Purely for looks: a robot's rigid leg needs a knee, and this pad supplies it. There are two on each robot, 80 a year.

It sits on the front of a painted, formed plastic leg. In the leg's own frame (z up from the floor, y backward), the leg's front crown lies at y -96 at z 380, -105 from z 450 to 520, and -96 at z 590. The leg is rounded in plan, with a half width of 68 to 72. Raised straps on its sides, between z 392 and 535, begin at y -58 and run backward; stay ahead of them. The pad should read as a knee from a few metres, between z 400 and 600, and stand no more than 12 proud.

Visitors' bags and shoes will brush it, and cleaners wipe it, so nothing may catch or lift.

The back must match a doubly curved leg, and there is no load to speak of. I print the pad in PA12 powder, paint it, and glue it on, with its back offset by 0.15 mm for the bond.

The outline runs from z 414 to 587 and widens toward the top, up to about 123 mm, with rounded corners. Relief comes from two steps that follow the leg: the whole pad stands 3.5 mm proud, and a field set in by 8 mm stands 7 mm proud. A round button of 24 at z 455, with a ring groove 1.5 mm deep, finishes it.

On a leg that curves away, the pad's sides would run out to a feather, which chips and lifts. I trim them back so that the edge ends in a land of about 1 mm. At the height of the straps the sides stop well ahead of y -58.

CAD program (CadQuery, mm):

```python
"""Knee pad."""

import math
import cadquery as cq

GLUE = 0.15
LAND = 1  # left on a printed edge that would run out to a feather
LEG = ((210, -66, 66, -89, 52, 2.2), (300, -66, 66, -91, 49, 2.2), (380, -68, 68, -96, 45, 2.2), (450, -69, 69, -105, 41, 2.2), (520, -70, 70, -105, 43, 2.2),
       (590, -72, 72, -96, 52, 2.2), (660, -72, 72, -88, 61, 2.2), (736, -71, 71, -83, 66, 2.2))
LEG_SEAM = -18
LEG_Z = (224, 722)
KNEE, KNEE_BUTTON_Z = ((54, 414, 30), (58, 465, 120), (54, 515, 120), (66, 587, 26)), 455


def even(rows):
    """Rows at even steps, on curves that pass through the given ones and never overshoot them."""
    steps = [math.hypot(b[0] - a[0], max(abs(v - u) for u, v in zip(a[1:5], b[1:5]))) for a, b in zip(rows, rows[1:])]
    rates = [[(v - u) / h for u, v in zip(a, b)] for a, b, h in zip(rows, rows[1:], steps)]
    slopes = [rates[0], *([2 * p * q / (p + q) if p * q > 0 else 0 for p, q in zip(a, b)] for a, b in zip(rates, rates[1:])), rates[-1]]
    out, count = [], min(max(round(sum(steps) / 15), 10), 24)
    for i in range(count):
        s, k = i * sum(steps) / (count - 1), 0
        while k < len(steps) - 1 and s > steps[k]:
            s, k = s - steps[k], k + 1
        t, h = s / steps[k], steps[k]
        out.append([(1 + 2 * t) * (1 - t) ** 2 * a + t * (1 - t) ** 2 * h * p + t * t * (3 - 2 * t) * b + t * t * (t - 1) * h * q for a, b, p, q in zip(rows[k], rows[k + 1], slopes[k], slopes[k + 1])])
    return out


def section(row, mid, count):
    """Points round one row: widest at y = mid."""
    z, x0, x1, y0, y1, n = row
    points = []
    for k in range(count):
        t = math.pi / 2 + 2 * math.pi * (k + 0.5) / count
        c, s = math.cos(t), math.sin(t)
        r = (abs(c) ** n + abs(s) ** n) ** (-1 / n)
        points.append(cq.Vector((x0 + x1) / 2 + (x1 - x0) / 2 * r * c, mid + (y1 - mid if s > 0 else mid - y0) * r * s, z))
    return points


def hoop(points):
    return cq.Wire.assembleEdges([cq.Edge.makeSpline(points, periodic=True, parameters=[float(i) for i in range(len(points) + 1)])])


def skin(rows, inset, mid, count=24):
    """A smooth solid through rows, with its surface moved in by inset."""
    rings, wires = [section(r, mid, count) for r in even(rows)], []
    for k, ring in enumerate(rings):
        below, above = rings[max(k - 1, 0)], rings[min(k + 1, len(rings) - 1)]
        points = [p - (ring[(i + 1) % count] - ring[i - 1]).cross(above[i] - below[i]).normalized() * inset for i, p in enumerate(ring)]
        if k in (0, len(rings) - 1):
            level = sum(p.z for p in points) / count
            points = [cq.Vector(p.x, p.y, level) for p in points]
        wires.append(hoop(points))
    return cq.Solid.makeLoft(wires)


def leg(inset):
    """The body of a leg's front half; it is widest beyond the seam, which gives the half its draft."""
    return skin(LEG, inset, LEG_SEAM + 9)


def rounded(corners):
    """An outline with the corners (x, y, radius)."""
    face = cq.Face.makeFromWires(cq.Wire.makePolygon([cq.Vector(x, y, 0) for x, y, _ in corners], close=True))
    for x, y, r in corners:
        corner = min(face.Vertices(), key=lambda v: math.hypot(v.X - x, v.Y - y))
        face = face.fillet2D(r, [corner])
    return face.outerWire()


def reach(body, x, z):
    """How far forward a line along -y leaves a body."""
    line = cq.Edge.makeLine(cq.Vector(x, 0, z), cq.Vector(x, -200, z))
    return min(v.Y for v in line.intersect(body).Vertices())


def step(wire, rise):
    """A layer of the pad that stands out from the leg by rise."""
    return cq.Workplane("XZ", origin=(0, -40, 0)).placeSketch(cq.Sketch().face(wire)).extrude(100).intersect(cq.Workplane(obj=leg(-rise)))


outline = rounded([*KNEE, *((-x, z, r) for x, z, r in KNEE[::-1])])
glued = leg(-GLUE)
rim = outline.offset2D(-LAND)[0]
side = sorted((p.y, p.x) for p in (rim.positionAt(k / 60) for k in range(60)) if p.x > 45)
land = [(reach(glued, x, z), z) for z, x in side]

pad = step(outline, 3.5).union(step(outline.offset2D(-8)[0], 7)).cut(cq.Workplane(obj=glued))

# blunts the edges that lie on the leg
blunt = (
    cq.Workplane("YZ")
    .moveTo(*land[0])
    .spline(land[1:], includeCurrent=True)
    .lineTo(land[-1][0], LEG_Z[1])
    .lineTo(0, LEG_Z[1])
    .lineTo(0, LEG_Z[0])
    .lineTo(land[0][0], LEG_Z[0])
    .close()
    .extrude(100, both=True)
)
button = cq.Workplane("XZ", origin=(0, -110, KNEE_BUTTON_Z)).circle(12).extrude(4)
groove = cq.Workplane("XZ", origin=(0, -112.5, KNEE_BUTTON_Z)).circle(9).circle(6).extrude(4)

result = pad.cut(blunt).union(button).cut(groove)
```
